A drone's arm folds down from its hub, and this bracket carries the joint between two hub plates 42 mm apart. Measured from the pivot axis, the lower plate's inner face is 12 mm down and the plates' rims end 11 mm inboard. The arm's ears, 19.8 mm wide over their bushes, turn on a 6 mm shoulder screw of 30 mm grip. Open, the arm rises 4.5 degrees and its back bears 9 mm outboard; it folds 94.5 degrees down and rests 9 mm below the axis. A 6 mm lock pin crosses 20 mm inboard and 12 mm up; it slides 7 mm inward and 2.5 mm outward, on a 4 mm guide screw with a 6 mm spring whose seat is 41 mm inboard. A cable plug of 15.6 x 8.2 mm passes above the guide. Lift is 62 N at 462 mm. Outdoor use; 1,800 a year.

Lift puts 28.6 N m into the joint, so I want one stiff piece tied to both plates. It is milled from 6061-T6, which suits 1,800 a year without tooling.

Two 6 mm cheeks stand 20 mm apart, leaving 0.2 mm for the ears. Their outer ends slope 4.5 degrees and form the open stop; their undersides, 9 mm below the pivot, stop the folded arm. Shallow seats bring the 32 mm width down to the screw's 30 mm grip.

An 8 mm web joins the cheeks, seats the spring and guides its screw. It ends 13 mm below the top plate, so the plug passes over it. The pin's slots are 15.5 mm long, with 0.15 mm of play in height.

Six M3 threads above and six below spread the load. Windows lighten the cheeks. Through them, 62 × 484/34 = 883 N runs in two 6 x 6 mm strips, about 12 MPa. Corners of 4.2 mm radius in the fork admit an 8 mm cutter.

CAD program (CadQuery, mm):

```python
"""Hinge bracket."""

import math
import cadquery as cq

PITCH = {3: 0.5, 4: 0.7, 5: 0.8, 6: 1}
R_FINE = 2.7
R_LARGE = 4.2
PLATE_T, HUB_GAP, HUB_Z = 2, 42, 362
FLOOR_Z = HUB_Z + PLATE_T
ROOF_Z = FLOOR_Z + HUB_GAP
PIVOT_Z = 376
DIHEDRAL = 4.5
PIVOT_D, PIVOT_GRIP, PIVOT_SEAT_D = 6, 30, 12
BRACKET_BACK, BRACKET_W, CHEEK_T = -56, 32, 6
BRACKET_LOW, BRACKET_TOP, CHEEK_TOP = FLOOR_Z - PIVOT_Z, ROOF_Z - PIVOT_Z, 26
FORK_W = BRACKET_W - 2 * CHEEK_T
STOP_X, NOSE_FROM, NOSE_R = 9, -13, 11
BRACKET_SCREWS = [(x, s * (BRACKET_W - CHEEK_T) / 2) for x in (-51, -34, -17) for s in (1, -1)]
BRACKET_THREAD = 7
WEB_BACK, WEB_FRONT, WEB_TOP = -49, -41, 17
CHEEK_WINDOWS = ((-25.5, 21, 9, 6), (-18, 2, 10, 8))  # x, z, length, height
CHEEK_EYE, CHEEK_EYE_D = (1, 18), 3
LOCK_X, LOCK_Z, LOCK_D, LOCK_TRAVEL, LOCK_PLAY = -20, 12, 6, 7, 0.15
LOCK_SPARE = 2.5
GUIDE_HOLE = 4.2


def tapped(body, plane, d, depth):
    """Blind threads that open at the plane, with their cores drilled three pitches deeper."""
    return (
        body.copyWorkplane(cq.Workplane(plane))
        .pushPoints(BRACKET_SCREWS)
        .cboreHole(d - PITCH[d], d, depth, depth + 3 * PITCH[d])
    )


def outline(*points, width):
    """A side profile (x, z) from the pivot axis, extruded to a width; a third number rounds that corner."""
    body = (
        cq.Workplane("XZ", origin=(0, width / 2, 0))
        .polyline([p[:2] for p in points])
        .close()
        .extrude(width)
    )
    for p in points:
        if len(p) > 2:
            corner = cq.selectors.NearestToPointSelector((p[0], 0, p[1]))
            body = body.edges("|Y").edges(corner).fillet(p[2])
    return body


def stop(z):
    return STOP_X / math.cos(math.radians(DIHEDRAL)) - z * math.tan(math.radians(DIHEDRAL))


bracket = outline(
    (BRACKET_BACK, BRACKET_LOW),
    (NOSE_FROM, BRACKET_LOW),
    (-9, -STOP_X, R_LARGE),
    (stop(-STOP_X), -STOP_X, NOSE_R),
    (stop(CHEEK_TOP), CHEEK_TOP, 1),
    (-7, CHEEK_TOP, R_LARGE),
    (-11, BRACKET_TOP),
    (BRACKET_BACK, BRACKET_TOP),
    width=BRACKET_W,
)

pocket = cq.Workplane("XY").box(70, FORK_W, 2 * HUB_GAP).edges("|Z").fillet(R_LARGE)
for x in (WEB_FRONT + 35, WEB_BACK - 35):
    bracket = bracket.cut(pocket.translate((x, 0, 0)))

# the wires pass over the web
bracket = bracket.cut(
    cq.Workplane("XY", origin=(BRACKET_BACK / 2, 0, WEB_TOP))
    .rect(-BRACKET_BACK, FORK_W)
    .extrude(BRACKET_TOP - WEB_TOP)
)

side = cq.Workplane("XZ", origin=(0, BRACKET_W, 0))
bracket = bracket.cut(
    side.center(LOCK_X + (LOCK_SPARE - LOCK_TRAVEL) / 2, LOCK_Z - LOCK_PLAY / 2)
    .slot2D(LOCK_SPARE + LOCK_TRAVEL + LOCK_D, LOCK_D + LOCK_PLAY)
    .extrude(2 * BRACKET_W)
)
for x, z, length, height in CHEEK_WINDOWS:
    window = cq.Workplane("XY").box(length, 2 * BRACKET_W, height).edges("|Y").fillet(R_FINE)
    bracket = bracket.cut(window.translate((x, 0, z)))
bracket = bracket.cut(side.center(*CHEEK_EYE).circle(CHEEK_EYE_D / 2).extrude(2 * BRACKET_W))

# half of the pivot bore, with its lead-in and seat
pivot = (
    cq.Workplane("XY")
    .polyline([
        (0, 0),
        (PIVOT_D / 2, 0),
        (PIVOT_D / 2, PIVOT_GRIP / 2 - 0.3),
        (PIVOT_D / 2 + 0.3, PIVOT_GRIP / 2),
        (PIVOT_SEAT_D / 2, PIVOT_GRIP / 2),
        (PIVOT_SEAT_D / 2, BRACKET_W),
        (0, BRACKET_W),
    ])
    .close()
    .revolve(360, (0, 0, 0), (0, 1, 0))
)
bracket = bracket.cut(pivot).cut(pivot.mirror("XZ"))

bracket = bracket.cut(
    cq.Workplane("YZ", origin=(WEB_BACK, 0, LOCK_Z))
    .circle(GUIDE_HOLE / 2)
    .extrude(WEB_FRONT - WEB_BACK)
)

bracket = tapped(bracket, cq.Plane((0, 0, BRACKET_TOP), (1, 0, 0), (0, 0, 1)), 3, BRACKET_THREAD)
bracket = tapped(bracket, cq.Plane((0, 0, BRACKET_LOW), (1, 0, 0), (0, 0, -1)), 3, BRACKET_THREAD)

result = bracket
```
